Drawer floor for a benchtop machine's electrics, 300 a year, indoors. Datum: middle of its underside, x along the drawer.

- Slides along x on two 25 mm wide runners centred at y ±165; M6 threads at (±532, ±142.5).
- Entry opening: y −196 to 188, z −8 to 90. Cabinet 1,176 long inside.
- 36 V supply: M4 at x −95 and 55, y −125 and −75. 24 V supply: M3 at (−31, 90), (47, 90). Screws may enter either by 3 mm.
- M3 points: drives x 245, y −108, 4, 14, 126; relay (410, −125), (470, −125); plug panel x 513, y −91, −24, 44; circuit board x 370 and 490, y −65, 30, 125.
- Pumps, M3: (−295, −125), (−245, −75), (−295, −35), (−245, 15), (−295, 55), (−245, 105).
- M4 earth points: x 130, y −147, −102, −70, 83, 118.
- Load: 3 kg plus cables.

One flat sheet can carry everything, because the runners support it along its whole length and only about 305 mm spans between them. I use 1.5 mm steel, 1,110 × 360, with a 15 mm lip bent up along both long edges. The lips keep it stiff while it hangs half out of the cabinet, and they guard the cables at the edge.

The sheet is galvanised and left unpainted, so the earth studs bite on bare metal.

A thread in 1.5 mm sheet would strip. The M3 points of drives, pumps, relay, panel and board are therefore 4.2 mm holes for pressed-in nuts or standoffs, and the earth points are 4 mm holes for pressed-in studs. The supplies have their own threads, so they get plain clearance holes and short screws from below. Four 6.6 mm holes take the M6 screws.

The laser cuts the outline and the clearance holes, and two bends form the lips. The holes for pressed-in parts are drilled, since they need a close size.

CAD program (build123d, mm):

```python
"""Electrical tray."""

import math
from build123d import *

THIN = 1.5
BEND_R = 2
FOOT_X = 532
PAD_W = 20
TRAY_W = 1110
TRAY_D = 360
TRAY_LIP = 15
RUNNER = 25
RUNNER_Y = 165
TRAY_SCREWS = [(x, v * (RUNNER_Y - RUNNER / 2 - PAD_W / 2)) for x in (-FOOT_X, FOOT_X) for v in (-1, 1)]
MOTION_AT = (430, 30)
MOTION_HOLES = [(x, y) for x in (-60, 60) for y in (-95, 0, 95)]
BIG_SUPPLY_AT = (-20, -100)
BIG_SUPPLY_HOLES = [(x, y) for x in (-75, 75) for y in (-25, 25)]
SMALL_SUPPLY_AT = (8, 90)
SMALL_SUPPLY_HOLES = [(-39, 0), (39, 0)]
DRIVES_AT, DRIVE_HOLES = [(245, -52), (245, 70)], [(0, -56), (0, 56)]
PUMPS_AT, PUMP_HOLES = [(-270, y) for y in (-100, -10, 80)], [(-25, -25), (25, 25)]
RELAY_AT, RELAY_HOLES = (440, -125), [(-30, 0), (30, 0)]
TRAY_EARTHS = {"panel": (130, -147), "drive supply": (130, -102), "36 V minus": (130, -70), "control supply": (130, 83), "24 V minus": (130, 118)}
PLUG_PANEL_X = 524
PLUG_PANEL_SCREWS = [(-11, y) for y in (-91, -24, 44)]
CLEAR = {2: 2.4, 3: 3.4, 4: 4.5, 5: 5.5, 6: 6.6, 8: 9, 10: 11}
CLINCH = {3: (4.2, 6.3, 1.5), 4: (5.4, 7.9, 2), 5: (6.4, 8.7, 2)}  # self-clinching nuts: hole, body, height
CUT = Mode.SUBTRACT
ACROSS = {"X": Plane.YZ, "Y": Plane.XZ, "Z": Plane.XY}  # outlines and spots are (y, z), (x, z) and (x, y)


def across(axis, at):
    """The sketch plane square to an axis, at that coordinate."""
    return ACROSS[axis].offset(-at if axis == "Y" else at)


def outline(corners):
    """A face through corners (u, v) or (u, v, radius)."""
    face = Face(Wire.make_polygon([c[:2] for c in corners]))
    for u, v, radius in (c for c in corners if len(c) == 3):
        face = face.fillet_2d(radius, [min(face.vertices(), key=lambda p: math.hypot(p.X - u, p.Y - v))])
    return face


def prism(axis, corners, start, end, mode=Mode.ADD):
    face = corners if isinstance(corners, Face) else outline(corners)
    extrude(across(axis, start).location * face, amount=end - start, dir=[float(axis == a) for a in "XYZ"], mode=mode)


def rounds(axis, spots, d, start, end, mode=Mode.ADD):
    with Locations(across(axis, (start + end) / 2)), Locations(*[tuple(spot) for spot in spots]):
        Cylinder(d / 2, abs(end - start), mode=mode)


def holes(axis, spots, d, start, end):
    rounds(axis, spots, d, start, end, CUT)


def clinch_holes(axis, spots, m, start, end):
    holes(axis, spots, CLINCH[m][0], start, end)


def shifted(spots, u, v):
    return [(u + a, v + b) for a, b in spots]


def beside(line, t):
    """The polyline that runs t to the left of line."""
    ways = [Vector(b[0] - a[0], b[1] - a[1]).normalized() for a, b in zip(line, line[1:])]
    normals = [Vector(-w.Y, w.X) for w in (ways[0], *ways, ways[-1])]
    return [tuple(Vector(*p[:2]) + (m + n) * (t / (1 + m.dot(n))))[:2] for p, m, n in zip(line, normals, normals[1:])]


def folded(line, t, radius=BEND_R):
    """The section of a bent sheet that lies to the left of line."""
    left = [(b[0] - a[0]) * (c[1] - b[1]) > (b[1] - a[1]) * (c[0] - b[0]) for a, b, c in zip(line, line[1:], line[2:])]
    side = lambda points, outer: [points[0], *((*p, radius + t * (turn == outer)) for p, turn in zip(points[1:], left)), points[-1]]
    return side(line, True) + side(beside(line, t), False)[::-1]


def tray_threads():
    return [p for at in DRIVES_AT for p in shifted(DRIVE_HOLES, *at)] + [p for at in PUMPS_AT for p in shifted(PUMP_HOLES, *at)] + shifted(RELAY_HOLES, *RELAY_AT)


half = TRAY_D / 2
with BuildPart() as part:
    prism("X", folded([(-half, TRAY_LIP), (-half, 0), (half, 0), (half, TRAY_LIP)], THIN), -TRAY_W / 2, TRAY_W / 2)
    holes("Z", TRAY_SCREWS, CLEAR[6], 0, THIN)
    holes("Z", shifted(BIG_SUPPLY_HOLES, *BIG_SUPPLY_AT), CLEAR[4], 0, THIN)
    holes("Z", shifted(SMALL_SUPPLY_HOLES, *SMALL_SUPPLY_AT), CLEAR[3], 0, THIN)
    clinch_holes("Z", shifted(MOTION_HOLES, *MOTION_AT) + tray_threads() + shifted(PLUG_PANEL_SCREWS, PLUG_PANEL_X, 0), 3, 0, THIN)
    holes("Z", TRAY_EARTHS.values(), 4, 0, THIN)

result = part.part
```
